A side brush flicks dirt from the wall toward a floor robot's suction mouth. Its soft arms cannot grip a shaft, so they need a hard centre.

Measure downward from the shoulder of the gearmotor's output shaft, which stands 13.1 mm above the floor. Below the shoulder the shaft is a 5 mm square with corners rounded to 0.5 mm, 1.5 mm long, with an M2 thread up its middle. The soft arms will be moulded round your part as a ring 18 mm across, between 1.4 and 4.4 mm down. Nothing hard may come lower than 6 mm down.

The motor turns at 200 rpm and gives 0.03 N m, or 0.08 when hair stalls it. The owner replaces the brush about twice a year with a small screwdriver. Dust, hair and damp floors are normal. Plan for 300,000 a year.

The square must carry a stall, and the centre must survive having the arms moulded round it. Nylon 6 is tough and keeps its shape at the temperature of the soft plastic.

- The hub is 13 mm across and 4.4 mm high, and ends 4.5 mm below the shoulder.
- A 5.1 mm square socket, 1.4 mm deep, takes the shaft. Between the shaft's rounded corners 4 mm of each flat bears. At 0.08 N m the flats see about 3 x 80 / (16 x 1.4) = 11 MPa next to the corners, which nylon bears.
- One M2 screw holds it. The head sinks into a recess of 4.6 mm, 1.7 mm deep, away from floor and hair. Between recess and socket 1.3 mm of nylon is left for it to clamp.
- The outside is plain and round with 1 degree of draft. The bond to the arms carries the torque: 80 / (2π x 6.5² x 3) = 0.1 MPa. That is little, provided the arms' grade is one that bonds to nylon.

CAD program (OpenSCAD, mm):

```openscad
// Side brush hub. The origin is on the floor under its axis, 13.1 below the shaft's shoulder, and z runs up.

$fn = 96;

DRAFT = 1;
HUB_Z = [8.6, 13];
eps = 0.01;

module plate(w, h, r) {
    offset(r = r) square([w - 2 * r, h - 2 * r], center = true);
}

module hub() {
    height = HUB_Z[1] - HUB_Z[0];

    difference() {
        translate([0, 0, HUB_Z[0]])
            cylinder(h = height, r1 = 13 / 2 - height * tan(DRAFT), r2 = 13 / 2);

        translate([0, 0, HUB_Z[0] + 3])
            linear_extrude(height - 3 + eps) plate(5.1, 5.1, r = 0.4);

        translate([0, 0, HUB_Z[0] - eps])
            cylinder(h = height + 2 * eps, d = 2.3);

        translate([0, 0, HUB_Z[0] - eps])
            cylinder(h = 1.7 + eps, d = 4.6);
    }
}

hub();
```
